- Seals the air channels of a suction gripper, between an aluminium plate (330 × 384 mm) and its 4 mm lid (328 × 382 mm, corner radii 6).
- Datum: the plate's centre, x along the short side.
- Channels in the plate, 14 mm wide: a ring on x = ±123 and y = ±147, with branches on x = ±41 from y = ±49 to the ring.
- A 100 mm post passes through the middle and must bear on the plate itself.
- M5 screws at (±150, ±175), (±82, ±110), (±150, ±50), (±64, ±28), (0, ±62), (0, ±175), (82, 128) and (82, 166).
- Through the lid, an ejector draws at (82, 147) and a vacuum switch senses at (82, −147).
- Vacuum 0.8 bar; dusty indoor air. Lid and plate may stand 1 to 2 mm apart.
- One per gripper, 300 a year.

A cord seal would need a groove that follows ring and branches. A whole sheet needs none: it lies across the channels, the lid backs it, and only the two ports are opened, at 14 mm like the channels.

I cut it from 1.5 mm NBR sheet to the lid's outline. Squeezed by 0.2 mm, it leaves lid and plate 1.3 mm apart.

The middle hole is 101 mm, so the post passes without touching rubber and its joint stays metal on metal; rubber there would creep and loosen it. Screw holes are 5.5 mm. The narrowest land is 6.4 mm, from the end of a branch to the middle hole; screw holes keep 9.25 mm or more from the channels. Outside the ring at least 34 mm of rubber remain to the edge.

CAD program (OpenSCAD, mm):

```openscad
// Manifold gasket.

$fn = 96;

CLEAR_M5 = 5.5;
TOOL_FLANGE_D = 100;  // ISO 9409-1-80-6-M8
HEAD_SIZE = [330, 384];
GASKET = 1.5;
CHANNEL = 14;
LID_SCREWS = [
    each corners([[150, 175], [82, 110], [150, 50], [64, 28]]),
    for (y = [-175, -62, 62, 175]) [0, y]
];
EJECTOR_PORT = [82, 147];
SWITCH_PORT = [82, -147];
EJECTOR_SCREWS = [[0, -19], [0, 19]];
CORNER_R = 6;

function corners(points) = [
    for (p = points, s = [[1, 1], [-1, 1], [-1, -1], [1, -1]])
        [s[0] * p[0], s[1] * p[1]]
];

function ejector_screws() = [for (p = EJECTOR_SCREWS) EJECTOR_PORT + p];

module lid_outline() {
    difference() {
        offset(r = CORNER_R)
            square([HEAD_SIZE[0] - 2 - 2 * CORNER_R, HEAD_SIZE[1] - 2 - 2 * CORNER_R], center = true);
        circle(d = TOOL_FLANGE_D + 1, $fn = 240);
        for (p = concat(LID_SCREWS, ejector_screws()))
            translate(p) circle(d = CLEAR_M5);
        translate(EJECTOR_PORT) circle(d = CHANNEL);
    }
}

module gasket() {
    linear_extrude(GASKET)
        difference() {
            lid_outline();
            translate(SWITCH_PORT) circle(d = CHANNEL);
        }
}

gasket();
```
